Users of a welding robot add hoses and sensor leads of their own, and need a place on top of the forearm where these pass through and can be tied down. The forearm offers the top edge of a flange 136 mm wide and 14 mm thick, flat over the middle 112 mm between its rounded corners, with two M5 threads 12 mm deep, 41 mm to either side of the middle and 7 mm ahead of the flange's rear face; nothing may overhang that edge. The opening should be at least 60 × 18 mm, the load is only the lines and an occasional tug, there is spatter about, and the year's need is 300.

An arch cut from flat plate gives an opening with no bending or welding. It is 12 mm mild steel, laser-cut and powder coated, and fits on the 14 mm edge.

The legs are 22 mm wide and stand on the flange. The opening between them is 68 mm wide and 22 mm high, with 8 mm radii at the top that strengthen its corners. Its rims are drawn square and would chafe a hose as cut, so the drilled piece is tumbled before it is coated, which breaks them by about 0.4 mm. Above it runs a bar 14 mm deep.

The screws go down through the full 36 mm height of the legs, so their heads lie on top where a key reaches them. This is what sets the thickness: a 5.5 mm hole in 12 mm plate leaves 3.25 mm on each side. These long holes are drilled in a jig. Two 5 mm holes through the bar, 62 mm apart, take cable ties. The outer top corners slope, so a passing line slides off.

CAD program (CadQuery, mm):

```python
"""Loop bracket. x runs across the forearm and y up from its axis, so the feet stand on the flange at y = 68; z points forward, from 1 mm ahead of the flange's rear face."""

import cadquery as cq

CLEAR = {5: 5.5}
SQUARE = 136
LOOP_HALF, LOOP_TOP, LOOP_T = 56, 104, 12

foot, inner, under = SQUARE / 2, LOOP_HALF - 22, LOOP_TOP - 14
corner = [(LOOP_HALF, LOOP_TOP - 14, 3), (LOOP_HALF - 9.5, LOOP_TOP, 2)]

# the outline's corners (x, y, corner radius)
corners = [
    (-LOOP_HALF, foot, 1),
    (-inner, foot, 1),
    (-inner, under, 8),
    (inner, under, 8),
    (inner, foot, 1),
    (LOOP_HALF, foot, 1),
    *corner,
    *[(-x, y, r) for x, y, r in corner[::-1]],
]

bracket = cq.Workplane("XY").polyline([(x, y) for x, y, _ in corners]).close().extrude(LOOP_T)
for x, y, r in corners:
    bracket = bracket.edges("|Z").edges(cq.selectors.NearestToPointSelector((x, y, LOOP_T / 2))).fillet(r)

# screw holes, down through the feet
bracket = (
    bracket.copyWorkplane(cq.Workplane("ZX", origin=(0, LOOP_TOP, 0)))
    .pushPoints([(LOOP_T / 2, x) for x in (-41, 41)])
    .hole(CLEAR[5])
)

# tie holes
result = (
    bracket.copyWorkplane(cq.Workplane("XY", origin=(0, 0, LOOP_T)))
    .pushPoints([(x, LOOP_TOP - 7) for x in (-31, 31)])
    .hole(5)
)
```
